- Carries belt motion to a removable plate carrier, 167 mm along a rail.
- Datum: deck below the rail's axis, level with the carrier's pin; x toward the carrier, y forward, z up.
- Rail: 6.35 mm stainless, z 10.2. Glide tape, 0.5 mm thick, x -40 to -27.3.
- A cover wall hangs at x -16 to -13, down to z 9.5.
- Belt: 6 mm wide, 1.4 thick, x -32.3, underside z 18.9. A plate clamps it from above with M3 screws at x -24, y ±7.
- Carrier: edge at x 20; 3 mm pin from x 12 outward, z 4.5. It is lowered by hand and rolls about the rail as it lifts. Its two clips take the rail outside y -29 to 61 and must not snap on unless the pin will find its place.
- Home magnet 10 x 3 mm, M3, faces -x at z 12.
- End stops: posts at x -23, up to z 8.5.
- Belt pull 18 N at stall. 400 a year.

The slider links a belt inside the cover to a carrier outside it. It is milled from acetal, which slides on the steel rail and the tape without grease and can be bored to a close fit.

- **Guiding:** a 6.45 mm bore runs 48 mm on the rail. With 0.1 mm play the block can cock 0.1/48 rad, which moves the pin, 15 mm away, by only 0.03 mm.
- **Passing the wall:** a 12.5 mm channel leaves a neck 6.5 mm thick, 2.5 mm below the wall's edge.
- **Finding the pin:** a 32 mm nose makes the slider 80 mm long in the 90 mm between the clips, so the carrier can sit at most 5 mm off. The pin slot is 3.1 mm wide and opens upward at 30° a side, which catches a pin 7.5 mm off. The nose is bored 7.5 mm, so it needs no fit.
- **Belt:** a groove 1.1 mm deep lets the clamp squeeze the 1.4 mm belt.

A bevel on the top edge clears the carrier as it rolls off.

The model, in build123d:

```python
"""Slider. Its z counts from its underside, 0.5 mm above the deck."""

import math
from build123d import *

SHEET, BRACKET = 1.5, 2
BASE_H = 45.5
FOOT_H = 8
DECK = FOOT_H + SHEET + BASE_H
TAPE_T = 0.5
ROD_D = 6.35
WEB_X = 157
MAGNET_H = 3
MAGNET_SEAT, MAGNET_TAP = 10.2, 12  # magnets in acetal are screwed down
RAIL_X = 201
RAIL_SPACER = 7
RAIL_Z = DECK + RAIL_SPACER + ROD_D / 2
SLIDER_X0 = -40
SLIDER_X1 = 18
SLIDER_L = 48
SLIDER_Z = DECK + TAPE_T
SLIDER_H = 19.5
SLIDER_NOSE = 32  # fills the room between the carrier's clips, which reach the rail only with the pin in its funnel
SLIDER_BORE, NOSE_BORE, SLIDER_GAP, SLIDER_NECK, SLIDER_MAGNET = 6.45, 7.5, (-19, -6.5), 6.5, 11.5
PIN_D = 3
SLOT_X = 11
FUNNEL = 30
SLIDER_BEVEL = 4
BELT_GROOVE = (6.5, 1.1)
IDLER_NUT, IDLER_W = 4.7, 10
BELT_X = WEB_X + BRACKET + IDLER_NUT + IDLER_W / 2
CLAMP_SCREWS = [(-24, -7), (-24, 7)]
X, Y, Z = Vector(1, 0, 0), Vector(0, 1, 0), Vector(0, 0, 1)


def at(x, y, z, way=Z, across=None):
    """A place whose z axis points along way."""
    return Plane((x, y, z), across or (Y if way.X else X), way).location


def holes(d, depth, places):
    with Locations(*places):
        Hole(d / 2, depth)


def span(x0, x1, y0, y1, radius=0, mode=Mode.ADD):
    """A rectangle by its edges."""
    with Locations(((x0 + x1) / 2, (y0 + y1) / 2)):
        if radius:
            RectangleRounded(x1 - x0, y1 - y0, radius, mode=mode)
        else:
            Rectangle(x1 - x0, y1 - y0, mode=mode)


def magnet_seat(place):
    holes(MAGNET_SEAT, MAGNET_H, [place])
    holes(3, MAGNET_TAP, [place])


def slider_outline():
    with BuildSketch() as outline:
        span(SLIDER_X0, SLIDER_X1, -SLIDER_L / 2, SLIDER_L / 2, 3)
        span(SLIDER_GAP[1], -SLIDER_GAP[1], 0, SLIDER_L / 2 + SLIDER_NOSE, 3)
        fillet(outline.vertices().sort_by_distance((0, SLIDER_L / 2))[:2], 5.5)
    return outline.sketch


front, bevel = SLIDER_L / 2 + SLIDER_NOSE, SLIDER_BEVEL * math.tan(math.radians(FUNNEL))
with BuildPart() as slider:
    extrude(slider_outline(), SLIDER_H)
    with BuildSketch(Plane.XZ):
        span(*SLIDER_GAP, SLIDER_NECK, SLIDER_H)  # the cover's wall hangs in this gap
        with Locations((BELT_X - RAIL_X, SLIDER_H)):
            Rectangle(BELT_GROOVE[0], 2 * BELT_GROOVE[1])
        with Locations((0, RAIL_Z - SLIDER_Z)):
            Circle(SLIDER_BORE / 2)
        with Locations((SLIDER_X1, SLIDER_H)):  # room for the carrier to roll about the rail as it is lifted
            Polygon((0, 0), (-bevel, 0), (0, -SLIDER_BEVEL), align=None)
    extrude(amount=front, both=True, mode=Mode.SUBTRACT)
    holes(NOSE_BORE, SLIDER_NOSE, [at(0, front, RAIL_Z - SLIDER_Z, Y)])
    for z, taper in ((0, 0), (SLIDER_NECK, -FUNNEL)):  # slot and funnel for the carrier's pin
        with BuildSketch(Plane.XY.offset(z)):
            SlotCenterPoint((SLIDER_X1, 0), (SLOT_X, 0), PIN_D + 0.1)
        extrude(amount=SLIDER_H, taper=taper, mode=Mode.SUBTRACT)
    holes(3, 8, [(x, y, SLIDER_H) for x, y in CLAMP_SCREWS])
    magnet_seat(at(SLIDER_X0, 0, SLIDER_MAGNET, X))

result = slider.part
```
